Each side of a push-along toy has a bar, 20 mm thick, that carries both axles; it consists of two identical halves joined at mid-thickness, and this brief is for the half. Measured from the middle hole, five holes lie in line at 0, ±40 and ±80 mm. Axles of 15.2 mm turn in the two end holes, while the middle hole and one at 40 mm hold hollow dowels, 15 mm round and 16 mm over two opposite crests, pushed in by hand. Any hole may take either, since the child may fit the bar either way round. A flat plate lies against the inner face, and wheel hubs turn 1 mm off the outer face; a fixed flange 25.5 mm across rests on that face round the middle hole. The most loaded axle hole carries up to about 3 N. The yearly need is 200,000 halves, for indoor play.

Strength is no issue here: 3 N on a bearing 15.2 mm wide and 16 mm long between the rounded mouths is about 0.01 MPa. Hole size and alignment matter more.

All five holes are alike, 15.6 mm at the seam, so an axle has 0.4 mm of play and a dowel's crests are pressed in by 0.4 mm. Mouths are rounded by 2 mm.

I choose ABS, injection moulded as an open shell with 1.8 mm walls and ultrasonically welded to its copy. The outline is 220 × 38 mm with round ends, and 4 mm rounds on the outer edge leave no sharp corner for a child's hand.

Two pins at ±60 mm, between the holes, stand 12.5 mm to one side of the centreline, with their sockets opposite. The holes lie on the centreline, so each carries only half a ring of energy director; the copy brings the other half.

The model, in CadQuery:

```python
"""Long rod half."""

from math import radians, sqrt, tan
import cadquery as cq

PITCH = 40
CUBE = 20
BORE_D = 15.6  # the plain hole of panels and five-hole rods: it grips a dowel, and an axle runs in it
BREAK = 0.3  # a broken edge
WALL = 1.8
THIN_WALL = 1.6  # the tubes round the holes
DRAFT = 0.7
SLANT = tan(radians(DRAFT))
FIT_DRAFT = 0.6  # in the plain holes
FIT_SLANT = tan(radians(FIT_DRAFT))
ROOT_R = 0.5  # at the foot of a boss
FIT_PLAY = 0.1  # all round a piece that another only locates
DIRECTOR_W, DIRECTOR_H = 0.6, 0.4  # energy director: drawn as moulded, it melts away in the weld
HALF = CUBE / 2
MOUTH_R = 2
LONG_ROD_L, LONG_ROD_W = 220, 38
LONG_ROD_EDGE = 4
PIN_D, PIN_L = 2.2, 2.5  # locating pins
PIN_POST_D, PIN_BOSS_D = 2.6, 4.2
PIN_FIN_L, PIN_FIN_T = 6, 1.2  # crossed fins that brace a post
PIN_INSET = 6.5


def profile(points):
    """A closed outline through the points (u, v); a third number rounds that corner."""
    corners = [p[:2] for p in points]
    sketch = cq.Sketch().polygon(corners + corners[:1])
    for u, v, *radius in points:
        if radius:
            sketch = sketch.vertices(cq.selectors.NearestToPointSelector((u, v, 0))).fillet(radius[0]).reset()
    return sketch


def turned(points):
    """The profile (radius, height) revolved about Z."""
    return cq.Workplane("XZ").placeSketch(profile(points)).revolve(360, (0, 0, 0), (0, 1, 0))


def tube(d, bottom, top, root=ROOT_R):
    """A boss that hangs from a ceiling at top, with a round at its foot; d is its diameter at the free end."""
    r = d / 2 + (top - bottom) * SLANT
    foot = [(r, top, root), (r + 2 * root, top), (r + 2 * root, top + BREAK), (0, top + BREAK)] if root else [(r, top), (0, top)]
    return turned([(0, bottom), (d / 2, bottom), *foot])


def plain_bore(d, depth, mouth):
    """Cutter for a plain hole from z = 0 up, with draft and a rounded mouth."""
    r = d / 2 + depth * FIT_SLANT
    return turned([(0, 0), (d / 2, 0), (r, depth, mouth), (r + 1.1 * mouth, depth), (r + 1.1 * mouth, depth + 1), (0, depth + 1)])


def director_profile(r):
    """Section of an energy director that hangs under the seam z = 0, at x = r."""
    return (
        cq.Workplane("XZ")
        .polyline([(r - DIRECTOR_W / 2, 0), (r, -DIRECTOR_H), (r + DIRECTOR_W / 2, 0)])
        .close()
    )


def seam_line(inset):
    """The middle of the wall round the +Y side of the rod."""
    end, r = LONG_ROD_L / 2 - inset, LONG_ROD_W / 2 - inset
    centre, diagonal = end - r, r / sqrt(2)
    return (
        cq.Workplane("XY")
        .moveTo(end, 0)
        .threePointArc((centre + diagonal, diagonal), (centre, r))
        .lineTo(-centre, r)
        .threePointArc((-centre - diagonal, diagonal), (-end, 0))
    )


def drafted(inset, height, edge):
    """The round-ended outline raised with draft, its top edge rounded."""
    return (
        cq.Workplane("XY")
        .slot2D(LONG_ROD_L - 2 * inset, LONG_ROD_W - 2 * inset)
        .extrude(height, taper=DRAFT)
        .faces(">Z")
        .edges()
        .fillet(edge)
    )


def fin_cross(spread):
    """Corners of the crossed fins, each side moved out by spread."""
    a, b = PIN_FIN_L / 2 + spread, PIN_FIN_T / 2 + spread
    return [(a, b), (b, b), (b, a), (-b, a), (-b, b), (-a, b), (-a, -b), (-b, -b), (-b, -a), (b, -a), (b, -b), (a, -b)]


holes = [(k * PITCH, 0) for k in range(-2, 3)]
pins = [(s * PITCH, LONG_ROD_W / 2 - PIN_INSET) for s in (-1.5, 1.5)]
ceiling = HALF - WALL

# Half of the rod, its seam on z = 0
result = drafted(0, HALF, LONG_ROD_EDGE).cut(drafted(WALL, ceiling, LONG_ROD_EDGE - WALL))

hole_tube = tube(BORE_D + 2 * THIN_WALL, 0, ceiling)
bore = plain_bore(BORE_D, HALF, MOUTH_R)
for x, y in holes:
    result = result.union(hole_tube.translate((x, y, 0))).cut(bore.translate((x, y, 0)))

# A pin on one side of the X axis and its socket on the other, so that a half fits its own copy
pin, hole = PIN_D / 2 - FIT_PLAY, PIN_D / 2
depth = ceiling - BREAK
fin_height = ceiling + BREAK
fins = (
    cq.Workplane("XY")
    .polyline(fin_cross(0))
    .close()
    .workplane(offset=fin_height)
    .polyline(fin_cross(fin_height * SLANT))
    .close()
    .loft(ruled=True)
)
post = (
    tube(PIN_POST_D, 0, ceiling, root=0)
    .union(fins)
    .union(turned([(0, -PIN_L), (pin - BREAK, -PIN_L), (pin, BREAK - PIN_L), (pin, 0), (0, 0)]))
)
socket = tube(PIN_BOSS_D, 0, ceiling).cut(
    turned([(0, 0), (hole, 0), (hole, PIN_L), (hole - depth * SLANT, depth), (0, depth)])
)
for x, y in pins:
    result = result.union(post.translate((x, y, 0))).union(socket.translate((x, -y, 0)))

# The directors stand on the +Y side and meet the flat -Y side of its copy
result = result.union(director_profile(LONG_ROD_L / 2 - WALL / 2).sweep(seam_line(WALL / 2), transition="transformed"))
ring_director = director_profile((BORE_D + THIN_WALL) / 2).revolve(180, (0, 0, 0), (0, 1, 0))
for x, y in holes:
    result = result.union(ring_director.translate((x, y, 0)))
```
